Keep mud and water out of a track wheel's outer bearing. The wheel hub ends in a nose 91.9 mm across with a 79.98 mm bore; take the nose's end face as datum. The bearing's outer face lies 10 mm inside the bore.

The axle's end washer, 58 mm across, reaches to 5 mm inside the datum, and its screw head stands 7 mm outside it, 18 mm across. Both stand still while the hub turns at a few hundred rpm.

The wheel's outer disc must slide off over the nose with this part in place. A side guard leaves 38 mm free outside the datum. There is no load but splashing, knocks from stones, and temperatures from −20 °C to well above 60 °C. Eight wheels a robot make 480 a year.

A press-fit cap needs no screws and no thread in the nose. I turn it from 6061 bar.

Its skirt is 80.07 mm across, 0.09 mm over the bore, and 8 mm long, so it stops 2 mm short of the bearing. Aluminium shrinks more than a steel hub, but 40 °C of cooling takes only about 0.035 mm of that grip, and heat adds to it.

A shoulder 86 mm across seats on the nose's face and sets the depth. It stays inside the nose's 91.9 mm, so the disc passes over it. Inside, the cap is hollowed to 68 mm across and 10 mm beyond the datum. That clears the washer by 5 mm all round and the screw head by 3 mm. The end wall is 4 mm thick and the outer edge is chamfered 5 mm. The whole cap stands out 14 mm.

The model, in CadQuery:

```python
"""Hub cap."""

import cadquery as cq

RING_GRIP = 0.02  # a bearing's ring is so much tighter than its seat
SPIGOT_GRIP = 0.09  # and a large spigot or bush than its socket
BEARING_D = 80

grip = (BEARING_D - RING_GRIP + SPIGOT_GRIP) / 2
result = (
    cq.Workplane("XZ")
    .polyline([(34, -8), (BEARING_D / 2 - 0.5, -8), (grip, -7), (grip, 0), (43, 0), (43, 9), (38, 14), (0, 14), (0, 10), (34, 10)])
    .close()
    .revolve(360, (0, 0, 0), (0, 1, 0))
)
```
